A pin-tumbler lock sits inside a door knob, and this is the fixed body in which its plug turns and its pins slide; the yearly need is 100,000. With the rear end as datum, the 12.62 mm plug has 30.08 mm between its front flange and its rear plate and may float less than 0.1 mm, and six stacks of 2.9 mm pins stand at 6, 10, 14, 18, 22 and 26 mm, each starting 1.9 mm below the axis, 11.5 mm long, with a spring above that needs 8 mm; a thin strip has to close them on top. The body slides into a tube of 16.7 mm bore with a slot 6.8 mm wide and past a 6.6 mm slot in the knob, which leaves 20 mm of height above the axis; the key turns the plug with about 0.3 N m, for years and with little grease.

The plug rubs here with little grease, so the body is sintered bronze. Its outline is the same from end to end, which suits pressing: a 16.4 mm round for the tube, with a tower 6.4 mm wide for the slots.

The tower rises to 17.8 mm, which gives pins and springs their length. Its top is a dovetail 5.4 mm wide, so that a folded strip can slide on and be crimped. The six chambers are drilled at 3 mm, leaving 1 mm between them, and the bore is reamed to 12.7 mm.

Length matters most. If the plug floats more than a pin's 0.1 mm of play, pulling the key can trap the pins. A pressed length varies too much for that, so I leave 0.2 mm of stock on each end and grind to 30 mm, which gives 0.08 mm of float.

CAD program (FreeCAD, mm):

```python
"""Cylinder housing.

z runs forward along the plug's axis, with the rear end at z = 58; the tower rises along y.
"""

from math import radians, tan
import FreeCAD as App
import Part
from FreeCAD import Vector

PLAY = 0.3  # on the diameter before plating, between pressed pieces that run in each other
HUB_T = 2
HUB_D = 24
SPINDLE_T = 1.5
PLUG_BORE = 12.7
HOUSING_FROM = 58
HOUSING_TO = 88
TOWER_W = 6.4
TOWER_H = 17.8
DOVETAIL = (2.7, 3, 10)
CHAMBER_D = 3
CHAMBER_Z = [84 - 4 * i for i in range(6)]
STRIP_T = 0.5
HUB_BORE = HUB_D - 2 * HUB_T
SPINDLE_D = HUB_BORE - PLAY
SPINDLE_BORE = SPINDLE_D - 2 * SPINDLE_T
CORE_D = SPINDLE_BORE - PLAY  # this body slides into the spindle, the tube of 16.7 mm bore

half, depth, angle = DOVETAIL
neck = half - depth * tan(radians(angle))
step = TOWER_H - depth
length = HOUSING_TO - HOUSING_FROM
rear = Vector(0, 0, HOUSING_FROM)

# The pin tower, with its dovetail on top and all corners but the neck rounded
outline = [
    (-TOWER_W / 2, 0),
    (-TOWER_W / 2, step - 0.8),
    (-neck, step),
    (-half, TOWER_H),
    (half, TOWER_H),
    (neck, step),
    (TOWER_W / 2, step - 0.8),
    (TOWER_W / 2, 0),
]
points = [Vector(x, y, HOUSING_FROM) for x, y in outline]
tower = Part.Face(Part.makePolygon(points + points[:1])).extrude(Vector(0, 0, length))
corners = [
    e for e in tower.Edges
    if abs(e.tangentAt(e.FirstParameter).z) > 0.99
    and e.CenterOfMass.y > 1
    and abs(e.CenterOfMass.x) > neck + 0.1
]
tower = tower.makeFillet(STRIP_T, corners)

plug_bore = Part.makeCylinder(PLUG_BORE / 2, length, rear)

chambers = [
    Part.makeCylinder(CHAMBER_D / 2, TOWER_H, Vector(0, 0, z), Vector(0, 1, 0))
    for z in CHAMBER_Z
]

result = (
    Part.makeCylinder(CORE_D / 2, length, rear)
    .fuse(tower)
    .cut(plug_bore)
    .cut(chambers)
    .removeSplitter()
)
Part.show(result)
```
